A fan guard on an exercise bike is made in two halves, each held in shape by eighteen ribs, 20° apart. Design the rib. Dimensions are from the fan's axis and the guard's middle plane.

- Inner end: a 4.76 mm steel hub plate of 73 mm radius, 50.5 to 55.2 mm from the middle plane, with slots 5.1 mm wide cut in to 62.9 mm radius.
- Side face: 2.5 mm wires cross outside the rib, their centres 53.7 mm from the middle plane.
- Rim: 2.5 mm wire hoops of 304 mm radius lie outside the rib, from 3 to 29.7 mm from the middle plane.
- Between face and rim, further hoops follow a corner of 24 mm radius.
- The other half's ribs come up to the middle plane from the far side.
- The fan sweeps to 280 mm radius and 39 mm from the middle plane. A 200 N push by hand must not close the gap.
- In one half the fan's drive belt passes inside two of the ribs, between about 80 and 130 mm radius. Its edge is 45 mm from the middle plane.
- 108,000 a year.

At this quantity the rib should be the simplest thing that joins hub, face and rim: one length of 5 mm S355 wire with a single bend, resistance welded wherever a wire crosses it.

It runs straight out from 63 mm radius, in the hub's slot, turns through 90° and runs along the rim to 1.5 mm short of the middle plane, so the two halves' ribs cannot meet. The bend's centre line has a radius of 20.3 mm, which keeps the hoops on their 24 mm corner. The centre lines are set 3.7 mm inside those of the crossing wires, so the wires sink slightly into each other at the weld.

The gap to the fan is 8.5 mm at the face, but the belt passes only 2.5 mm inside its two ribs. One rib alone cannot carry 200 N at mid-span: over its 237 mm span, taken as freely supported, the stress would be about 970 MPa, and S355 yields at 355 MPa. It springs back only up to about 73 N, where it bends 3.2 mm, so it relies on the welded wires to share the push among at least three ribs. A 4 mm wire would bend more than twice as far. The complete guard needs a push test, at mid-span and over the belt, and must spring back from it.

The part in CadQuery (millimetres):

```python
"""Cage spoke."""

import cadquery as cq

PLATE = 4.76
LEG = (65, 30)
LEG_OUT = 75
AXLE_PLATE_OUT = LEG_OUT - LEG[1] / 2 - PLATE
SPOKE_IN = 63
WIRE = 2.5
SPOKE = 5
CAGE_R = 304
CAGE_CORNER = 24
CAGE_OUT = AXLE_PLATE_OUT - WIRE / 2 - 0.3
SEAM_OUT = 3
SPOKE_INSET = (WIRE + SPOKE) / 2 - 0.045  # crossing wires sink into each other as they are welded

spoke_r = CAGE_R - SPOKE_INSET
spoke_out = CAGE_OUT - SPOKE_INSET
bend = CAGE_CORNER - SPOKE_INSET

path = (
    cq.Workplane("XZ")
    .moveTo(SPOKE_IN, spoke_out)
    .lineTo(spoke_r - bend, spoke_out)
    .tangentArcPoint((spoke_r, spoke_out - bend), relative=False)
    .lineTo(spoke_r, SEAM_OUT / 2)
)

result = (
    cq.Workplane("YZ", origin=(SPOKE_IN, 0, spoke_out))
    .circle(SPOKE / 2)
    .sweep(path)
)
```
